A ball stud comes out through the side of a greased valve housing. This piece keeps water out and grease in. Distances are from the ball's centre, along the stud.

- Housing: 33 mm round, with a 20 mm window whose centre lies 0.8 mm to one side of the stud along the housing
- Stud: 10 mm thick to 11 mm out, widening to 16 mm at 23, then straight; a boss begins at 41
- The stud moves 1.5 mm each way along the housing
- A spring band, 26 mm wide with a 21.2 mm square window, presses on the piece 18 mm out
- Salt water, grease, -20 to 100 °C
- It should add little force to the stud's movement
- 4,000 a year

A bellows would need length and a second clamp. Since the stud moves only 1.5 mm, a cover that slides with it is enough.

The boot is one moulding in chloroprene rubber, which stands both grease and salt water. Its foot is a saddle shaped to the 33 mm housing, 30 mm long and 1.5 mm thick at the crest. The band holds it down while letting it slide. The collar has a 15 mm bore, so it stretches over the 16 mm shank and needs no clip. It ends at 28 mm, well short of the boss.

The collar is 18 mm outside, which leaves 1.6 mm each side in the band's window, just enough for the travel. The saddle's length comes from the end of the travel where it overlaps the housing's window least. A 25 mm saddle would overlap it there by only 12.5 - 1.5 - 10.8 = 0.2 mm. Ordinary tolerances of the moulding and the housing can use that up and let salt water in. At 30 mm, for which the housing has room, the overlap is 15 - 1.5 - 10.8 = 2.7 mm, and the saddle stays under the band's full width throughout the travel. Sealing there still has to be tested.

The model, in FreeCAD:

```python
"""Boot. A collar stretched over the ball stud, on a saddle that slides under the clip; Z runs along the stud from the ball."""

import FreeCAD as App
import Part
from FreeCAD import Vector

ADAPTER_D = 33
CLIP_W = 26
SADDLE_T = 1.5
SADDLE_L = 30  # covers the housing's window at both ends of the travel
SADDLE_W = 26
BOOT_D = 18
BOOT_BORE = 15
BOOT_H = 28
SADDLE_R = (ADAPTER_D + SADDLE_T) / 2


def boot_core():
    """The room that the adapter and the ball stud take in the boot."""
    adapter = Part.makeCylinder(
        ADAPTER_D / 2, 3 * CLIP_W, Vector(3 * CLIP_W / 2, 0, 0), Vector(-1, 0, 0)
    )
    stud = Part.makeCylinder(BOOT_BORE / 2, BOOT_H)
    return adapter.fuse(stud)


saddle = Part.makeCylinder(
    SADDLE_R, SADDLE_L, Vector(SADDLE_L / 2, 0, SADDLE_T / 2), Vector(-1, 0, 0)
).common(
    Part.makeBox(
        SADDLE_L + 1, SADDLE_W, BOOT_H, Vector(-(SADDLE_L + 1) / 2, -SADDLE_W / 2, 0)
    )
)
collar = Part.makeCylinder(BOOT_D / 2, BOOT_H)

result = saddle.fuse(collar).cut(boot_core()).removeSplitter()
Part.show(result)
```
